- Closes the top of a sliding mast between its two rails, and carries the sheave that lifts the tool slide.
- Rails: stainless tube, 40 mm wide and 20 mm deep, with inner faces 232 mm apart. Nothing may stand out in front of them or behind.
- Sheave: hangs in the middle between two welded lugs, each 3 mm thick with 14 mm between them, so 20 mm over both.
- Load: 690 N down in normal lifting; 2,600 N if the slide sticks and the winch pulls at its peak.
- Wet and gritty; no paint, as the rails beside it are running surfaces.
- 300 a year.

If the slide sticks, 2,600 N at mid-span bends the bar with 2,600 × 232 / 4 = 151 N m. I use 40 × 20 mm tube with a 1 mm wall, set on edge. Its 1,167 mm³, rounded corners counted, then keep the stress to 129 MPa.

On edge it is 20 mm deep, so it lies flush with the rails front and back, and its two tall walls stand right above the two lugs. The load goes straight into those walls instead of denting a thin floor.

304 matches the rails, TIG-welds to them and needs no coating. The bar is a plain square cut at 232 mm, with a single hole. The rails close both its ends, and without a way out the hot gas inside would blow through the last of the weld. So a 3 mm vent is drilled before welding, in the middle of the underside's width and 30 mm from one end. There it is clear of the lugs, the bending is only a quarter of that at mid-span, and water drains out.

The part in build123d (millimetres):

```python
"""Mast head bar, drawn along z from one end. In the mast it lies level, with x upright and y from front to back."""

from build123d import *

TUBE_W, TUBE_H = 40, 20  # flat tube, as the rails
BRIGHT_WALL = 1
TUBE_R = 2  # outer corner radius
INNER_HALF = 156
INNER_CLEAR = INNER_HALF - TUBE_W
VENT_D, VENT_END = 3, 30  # vent for welding: diameter, and distance from one end
w = TUBE_W
h = TUBE_H
length = 2 * INNER_CLEAR
wall = BRIGHT_WALL

with BuildPart() as part:
    with BuildSketch():
        RectangleRounded(w, h, TUBE_R)
        RectangleRounded(w - 2 * wall, h - 2 * wall, TUBE_R - wall, mode=Mode.SUBTRACT)
    extrude(amount=length)
    with BuildSketch(Plane.YZ):
        with Locations((0, VENT_END)):
            Circle(VENT_D / 2)
    extrude(amount=-w, mode=Mode.SUBTRACT)  # through the underside only, which is toward -x

result = part.part
```
